- Carries a small cymbal above the drum of a toy robot, where a stick taps it about twice a second.
- Datum: the top of the drum's outside, a cylinder of 13.6 mm radius lying on its side, in 0.25 mm sheet. The post stands upright through a hole there, made to suit.
- It goes in from inside the drum, which is 26.7 mm across.
- Outside, a pressed-on collar grips the sheet from above. A light spring of 2.7 mm inner diameter stands on the collar.
- A pressed-on knob holds the cymbal down. It reaches from 9.5 to 13.3 mm above the datum and should end flush with the post.
- 50,000 a year. Nobody will adjust it.

Thin sheet cannot hold a post by its hole alone, so this one clamps the drum wall between a head inside and the collar outside. A headed pin does that in one piece of wire, C10C with zinc plating, and wastes almost nothing.

The shank is 2 mm. It leaves 0.35 mm all round inside the spring, so the coil does not rub. The head is 4 mm across and 0.8 mm thick. Its flat face meets the curved wall 0.4 mm below the outer crown, so the shank is 13.7 mm long to end flush with the knob. At 14.5 mm overall, the post turns upright easily inside the drum.

Both ends have a 0.2 mm lead-in; the upper one starts the collar and the knob. One diameter serves all the way up, so collar, spring, cymbal and knob all go on from the top in turn.

The part in build123d (millimetres):

```python
"""Cymbal post, upright. z = 0 is the head's flat face, 0.4 mm below the top of the drum's outside."""

from math import radians, sqrt, tan
from build123d import *

TIN = 0.25  # tinplate of all shells
LEAD = 0.2  # lead-in of pins and bores
DRUM_D = 27.2
DRUM_Z = 32.6
CYMBAL_Z = 55.7
POST_D = 2
POST_HEAD_D = 4
POST_HEAD_H = 0.8
KNOB_H = 3.8
POST_Z = DRUM_Z + sqrt((DRUM_D / 2 - TIN) ** 2 - (POST_HEAD_D / 2) ** 2)
POST_L = CYMBAL_Z + KNOB_H - POST_Z


def outline(corners):
    """A polygon of corners (x, y) or (x, y, radius)."""
    edges, ends = [], []
    for (x, y, *radius), (a, b) in zip(corners, turns(corners)):
        run = radius[0] * tan(radians(a.get_angle(b) / 2)) if radius else 0
        ends.append((Vector(x, y) - a * run, Vector(x, y) + b * run))
        if run:
            edges.append(Edge.make_tangent_arc(ends[-1][0], a, ends[-1][1]))
    edges += [Edge.make_line(p[1], q[0]) for p, q in zip(ends, ends[1:] + ends[:1]) if (p[1] - q[0]).length > 1e-6]
    return filled(edges)


def filled(edges):
    face = Face(Wire(edges))
    return face if face.normal_at().Z > 0 else -face


def turns(points):
    """The directions before and after each point of a closed run."""
    spots = [Vector(p[:2]) for p in points]
    ways = [(b - a).normalized() for a, b in zip(spots, spots[1:] + spots[:1])]
    return list(zip(ways[-1:] + ways[:-1], ways))


def steps(start, lengths):
    """The half section (r, z) of a pin from (diameter, where it ends), with a lead-in at both ends."""
    side, z = [], start
    for d, end in lengths:
        side += [(d / 2, z), (d / 2, end)]
        z = end
    r0, r1 = side[0][0], side[-1][0]
    return [(0, start), (r0 - LEAD, start), (r0, start + LEAD), *side[1:-1], (r1, z - LEAD), (r1 - LEAD, z), (0, z)]


def half(corners):
    return Plane.XZ * outline(corners)


POST = steps(-POST_HEAD_H, [(POST_HEAD_D, 0), (POST_D, POST_L)])

with BuildPart() as post:
    revolve(half(POST), Axis.Z)

result = post.part
```
